Three times a year we need the pivot on which a forearm brace's housing rolls about the forearm's direction, fixed in a nylon fork and carrying two 5 × 11 × 5 mm ball bearings. From the fork's face, a 5.97 mm bore goes 16.5 mm in, with an M3 set screw entering it from the side at 8.5 mm; outward, the bearings fill the space from 3.5 to 29.5 mm at its two ends, their inner rings are 6.9 mm across at the face and their outer rings open at 7.3 mm, and a 7 mm washer under an M3 screw closes the far end. A foam ring with a 10 mm bore lies against the fork, and the worst load is 10 N sideways, 210 mm out from the fork's face, indoors with some sweat.

At the first bearing's near face the load has a lever of 206.5 mm, so the pivot bends with 2.07 N m. On the 5 mm journal that is 168 MPa. Turned 42CrMo4 carries it with a wide margin, and blackening gives it light protection from sweat.

The fork end is a plain 6 mm spigot, 16 mm long, so no thread takes the bending. Pressed 0.03 mm tight, it loads the nylon to about 6 × 2100/(6 × 16²) = 8 MPa. The set screw bites in a groove 5 mm in diameter and 3.2 mm wide, about halfway in, where much of the moment has already passed into the fork.

An 8 mm flange sets the depth and fits inside the foam ring. From it a 6.8 mm nose runs to the bearing and touches only the inner ring. The journal is 0.01 mm under the bore, so the bearings slide on, and its end is tapped M3.

CAD program (OpenSCAD, mm):

```openscad
// Axle.

$fn = 96;

B685_BORE = 5;
JOURNAL_PLAY = 0.01;
M3 = 3;
M3_PITCH = 0.5;
END_THREAD = 6.5;
END_DRILLED = 7.5;
EDGE = 0.3;
LEAD_IN = 0.4;
ROLL_GAP = 1.5;
ROLL_SUNK = 2;
HOLDER_STACK = 26;
SPIGOT_D = 6;
SPIGOT_L = 16;
AXLE_FLANGE_D = 8;
AXLE_FLANGE_T = 1;
AXLE_NOSE_D = 6.8;
AXLE_NOSE = ROLL_GAP + ROLL_SUNK;
AXLE_GROOVE_D = 5;
AXLE_GROOVE_W = 3.2;
AXLE_GROOVE_AT = 8.5;
eps = 0.01;

spigot = SPIGOT_D / 2;
groove = AXLE_GROOVE_D / 2;
journal = (B685_BORE - JOURNAL_PLAY) / 2;
end = AXLE_NOSE + HOLDER_STACK;
low = -AXLE_GROOVE_AT - AXLE_GROOVE_W / 2;
high = -AXLE_GROOVE_AT + AXLE_GROOVE_W / 2;

// Hole going down from its mouth at z = 0.
module hole(d, depth) {
    translate([0, 0, -depth])
        cylinder(d = d, h = depth + eps);
}

module end_thread(d, pitch, tapped, drilled) {
    hole(d, tapped);
    hole(d - pitch, drilled);
}

module axle() {
    difference() {
        // Half section through (radius, z) points, revolved about Z.
        rotate_extrude()
            polygon([
                [0, -SPIGOT_L],
                [spigot - LEAD_IN, -SPIGOT_L],
                [spigot, LEAD_IN - SPIGOT_L],
                [spigot, low],
                [groove, low],
                [groove, high],
                [spigot, high],
                [spigot, 0],
                [AXLE_FLANGE_D / 2, 0],
                [AXLE_FLANGE_D / 2, AXLE_FLANGE_T],
                [AXLE_NOSE_D / 2, AXLE_FLANGE_T],
                [AXLE_NOSE_D / 2, AXLE_NOSE],
                [journal, AXLE_NOSE],
                [journal, end - EDGE],
                [journal - EDGE, end],
                [0, end]
            ]);
        translate([0, 0, end])
            end_thread(M3, M3_PITCH, END_THREAD, END_DRILLED);
    }
}

axle();
```
